A wheeled medical stand rests on two side members, each joining a pair of casters to the deck between them. Measured from the member's middle, the caster axes lie 207 mm to either side; each caster screws up into a threaded nut with a 15.8 mm shank, 14 mm long, and a 22 mm rim that stays below the underside. The deck meets the inner face over 272 mm of length, from 12 to 36 mm above the underside, and in the worst case, just before tipping, one member carries the whole 250 N of machine and arm; 1,000 are needed a year for indoor use with daily wiping.

The load is small, so joining the parts decides the section. I take S235 box tube, 30 × 50 mm with a 2.5 mm wall, sawn to 520 mm, because it welds easily and needs no forming.

With 125 N at each caster, the moment cannot exceed 125 × 0.207 = 26 N m. The section modulus is about 4,900 mm³, which gives 5 MPa. The 50 mm height leaves a flat inner face above and below the 24 mm deck edge for the welds.

Two 16 mm holes go through the lower wall only. The nut's shank enters with 0.2 mm of play and stands inside the tube, while its rim bears on the underside and can be welded from outside. The upper face stays closed and easy to wipe. The ends run 53 mm past the caster axes, and are left square for flat caps. Powder coating protects the steel.

CAD program (CadQuery, mm):

```python
"""Rail. It runs along Y, with the origin at its centre, 25 mm above the underside."""

import cadquery as cq

SIDES = (-1, 1)

RAIL_W, RAIL_H, RAIL_CORNER, RAIL_L = 30, 50, 2, 520
RAIL_WALL = 2.5
CASTER_Y = 207
NUT_D = 16

rail = (
    cq.Workplane("XY")
    .box(RAIL_W, RAIL_L, RAIL_H)
    .edges("|Y")
    .fillet(RAIL_CORNER)
    .cut(cq.Workplane("XY").box(RAIL_W - 2 * RAIL_WALL, RAIL_L, RAIL_H - 2 * RAIL_WALL))
)

nut_holes = (
    cq.Workplane("XY", origin=(0, 0, -RAIL_H / 2))
    .pushPoints([(0, s * CASTER_Y) for s in SIDES])
    .circle(NUT_D / 2)
    .extrude(RAIL_WALL + 1)
)

result = rail.cut(nut_holes)
```
